This plate carries a robot's turning head on two steel channels. 1,000 a year. Datum: pan axis and channel tops.

- **Channels:** webs' outer faces 76 mm either side; flanges 20 mm ahead and 18 behind. Each web has a notch in its top, 28 wide, 4 deep, centred 1 mm ahead, and M4 nuts 13 mm down, 9 ahead and 7 behind.
- **Bearing block:** 30 mm spigot; three M4 at radius 21, at 0°, 105° and 255° from the pinion.
- **Pinion:** 12 mm bush, 45 mm right; the gears need this distance exactly.
- **Stop pins:** 5 mm, radius 28, 64° either side of the point opposite the pinion; 280 N.
- **M3 screws (right/behind):** motor 27/±24, 66/0; sensor 36/25, 54/−8.
- **Column covers:** screws 23 mm up; 3.5 mm tapping, 53 mm either side on faces 38 mm ahead; M4, 29 mm either side on faces 38 mm behind.

A leaning hand brings 200 N and 16 N m.

Gears, bearings, channels and covers all meet here, so one bent plate saves a stack of brackets and their tolerances. It is 3 mm S235, cut by laser and bent. The seats of block, bush and stop pins are then bored in one set-up, because a bend or a laser edge would not hold the gears' 45 mm.

The plate rests on the channels' tops, so the head's weight doesn't hang on screws. A tab at each side, 27.8 mm wide, drops through the notch's width and lies against the outside of the web. Its screws keep the plate down when a leaning hand tips it.

Four more tabs, 16 mm wide, bend up for the column covers. The rear pair has holes for clinch nuts, the front pair clearance holes.

The 16 N m reaches the channels as twist, 8 N m a side. At the section through the bush, with 52 mm of width left, that is 3 × 8,000 / (52 × 3²) = 51 MPa.

The model, in OpenSCAD:

```openscad
// Neck plate. Built about the pan axis, its top on z = 0. The seats of block and pinion, which set the gears' distance, are bored in one set-up.

$fn = 96;
eps = 0.01;

PAN_Y = 30;
PAN_RANGE = 45;
NECK_PLATE_T = 3;
CLEAR_3 = 3.4;  // clearance holes
CLEAR_4 = 4.5;
CLINCH_4 = 5.4;  // holes for self-clinching nuts and standoffs
NECK_PLATE_Z = 539;
SPINE_X = 76;
SPINE_Y = [10, 48];
SPINE_NOTCH = 28;  // the plate rests on the flanges of the channels, here called spines; a notch in each web clears the bend of its side tab
NOTCH_PLAY = 0.2;
NECK_PLATE_Y = [-8, 68];
NECK_PLATE_SCREWS = [21, 37];
NECK_PLATE_SCREW_Z = 526;
CHEST_TAB_X = 53;
NAPE_TAB_X = 29;
SHOULDER_SCREW_Z = 562;
BLOCK_SPIGOT = 30;
BLOCK_PCD = 42;
MODULE = 1;
PINION_TEETH = 30;
GEAR_TEETH = 60;
PINION_X = MODULE * (PINION_TEETH + GEAR_TEETH) / 2;
STOP_LUG = [26.5, 4, 10];
STOP_OVER = 5;
STOP_PIN = [5, 8];
STOP_PIN_R = 28;
PAN_POSTS = [[27, -24], [27, 24], [66, 0]];
ANGLE_HOLES = [[-9, -25], [9, 8]];
BUSH = [10, 12, 7, 18, 1];  // bore, outside, length, flange, its thickness
SIDES = [-1, 1];

function polar(radius, degrees) = [radius * cos(degrees), radius * sin(degrees)];

PAN_Z = NECK_PLATE_Z + NECK_PLATE_T;
SPINE_MID = (SPINE_Y[0] + SPINE_Y[1]) / 2;
BLOCK_SCREWS = [for (turn = [0, 105, 255]) polar(BLOCK_PCD / 2, turn)];  // clear of the gear's lug
LUG_TO_PIN = acos((pow(STOP_LUG[0], 2) + pow(STOP_PIN_R, 2) - pow((STOP_LUG[1] + STOP_PIN[0]) / 2, 2)) / (2 * STOP_LUG[0] * STOP_PIN_R));
STOP_PINS = [for (side = SIDES) polar(STOP_PIN_R, 180 + side * (PAN_RANGE + STOP_OVER + STOP_LUG[2] / 2 + LUG_TO_PIN))];
PAN_SENSOR_SCREWS = [for (p = ANGLE_HOLES) [PINION_X + p[0], -p[1]]];

t = NECK_PLATE_T;
front = NECK_PLATE_Y[0] - PAN_Y;
back = NECK_PLATE_Y[1] - PAN_Y;
rise = SHOULDER_SCREW_Z - PAN_Z;
half = SPINE_X - t;
setback = 2 * t;  // from the corner of a bend's outer faces to where it begins

// A bend and its leg, out along x and up along z. Origin: where the outer faces of plate and leg would meet, at mid width; the plate ends its setback short of it.
module flange(width, height, radius = 3) {
    intersection() {
        rotate([90, 0, 0])
            linear_extrude(width + 2, center = true) {
                translate([-setback - eps, 0])
                    square([2 * eps, t]);
                intersection() {
                    translate([-setback, setback])
                        difference() {
                            circle(2 * t);
                            circle(t);
                        }
                    translate([-setback, 0])
                        square(setback);
                }
                translate([-t, setback - eps])
                    square([t, height - setback + 1]);
            }
        translate([-setback - 1, 0, 0])
            rotate([90, 0, 90])
                linear_extrude(setback + 2)
                    hull() {
                        translate([-width / 2, -1])
                            square([width, 1]);
                        for (side = SIDES)
                            translate([side * (width / 2 - radius), height - radius])
                                circle(radius);
                    }
    }
}

// Round holes of diameter d.
module drilled(d, places) {
    for (p = places)
        translate(p)
            circle(d = d);
}

// A round hole through a leg, centred in its thickness.
module peg(d) {
    cylinder(h = t + 2 * eps, d = d, center = true);
}

module plan() {
    difference() {
        hull() {
            for (side = SIDES)
                translate([side * (half - 3), front + 2 * t + 3])
                    circle(3);
            polygon([
                [half, back - 2 * t - 10],
                [half - 20, back - 2 * t],
                [-half + 20, back - 2 * t],
                [-half, back - 2 * t - 10]
            ]);
        }
        drilled(BLOCK_SPIGOT, [[0, 0]]);
        drilled(BUSH[1], [[PINION_X, 0]]);
        drilled(STOP_PIN[0], STOP_PINS);
        drilled(CLINCH_4, BLOCK_SCREWS);
        drilled(CLEAR_3, concat(PAN_POSTS, PAN_SENSOR_SCREWS));
    }
}

difference() {
    union() {
        translate([0, 0, -t])
            linear_extrude(t)
                plan();
        for (side = SIDES) {
            translate([side * (SPINE_X + t), SPINE_MID - PAN_Y, 0])
                rotate([180, 0, side > 0 ? 0 : 180])
                    flange(SPINE_NOTCH - NOTCH_PLAY, PAN_Z - NECK_PLATE_SCREW_Z + 7);
            translate([side * CHEST_TAB_X, front, -t])
                rotate([0, 0, -90])
                    flange(16, rise + t + 6);
            translate([side * NAPE_TAB_X, back, -t])
                rotate([0, 0, 90])
                    flange(16, rise + t + 8);
        }
    }
    for (side = SIDES) {
        for (y = NECK_PLATE_SCREWS)
            translate([side * (SPINE_X + t / 2), y - PAN_Y, NECK_PLATE_SCREW_Z - PAN_Z])
                rotate([0, 90, 0])
                    peg(CLEAR_4);
        translate([side * CHEST_TAB_X, front + t / 2, rise])
            rotate([90, 0, 0])
                peg(CLEAR_4);
        translate([side * NAPE_TAB_X, back - t / 2, rise])
            rotate([90, 0, 0])
                peg(CLINCH_4);
    }
}
```
